- Sets the focus position of a microscope objective by filling the gap between its sliding lens barrel and a fixed stop.
- Datum: the step on the lens barrel. The gap ahead of it is 0.4 mm on average and differs from one objective to the next; the specimen distance must come within 0.05 mm.
- Lens barrel: 15 mm neck ahead of the step; the step is 16.485 mm outside.
- Fixed stop: a lip with a 15.6 mm bore, inside a 16.5 mm guide bore that the shim must not touch.
- It is chosen after the lenses are clamped, and goes on over a 15 mm nose. Lacquer then tacks it to the neck, so that it stays against the step when the barrel moves.
- A spring holds it against the lip with 2 N. The barrel leaves the lip and returns in use.
- One per objective, 20,000 a year.

Because the gap varies, the shim comes as a graded set, with 0.4 mm as the middle thickness. Each ring is turned and parted from C360 brass, lapped flat and sorted. That is cheaper than holding every length in the objective tightly.

The bore is 15.05 mm, so the ring slips over the nose and sits on the neck with 0.05 mm of play. The outside is 16.3 mm. Even pushed to one side it stays clear of the guide bore, and it still overlaps the lip by at least 0.3 mm all round. The contact ring is 17.5 mm², so 2 N presses with only 0.11 MPa.

The bore has a 0.15 mm chamfer on the face towards the step. It clears the corner where neck and step meet, so the shim lies flat.

The part in CadQuery (millimetres):

```python
"""Parfocal shim. The face on the lip is z = 0; the lens barrel's step, the datum, is at z = SHIM_T."""

import cadquery as cq

PLAY = 0.05
EDGE = 0.15
CAP_D = 15
SHIM_D, SHIM_T = 16.3, 0.4  # the middle one of a graded set; it passes over the nose cap and meets the front stop

result = (
    cq.Workplane("XY")
    .circle(SHIM_D / 2)
    .circle((CAP_D + PLAY) / 2)
    .extrude(SHIM_T)
    .faces(">Z")
    .edges(cq.selectors.RadiusNthSelector(0))
    .chamfer(EDGE)
)
```
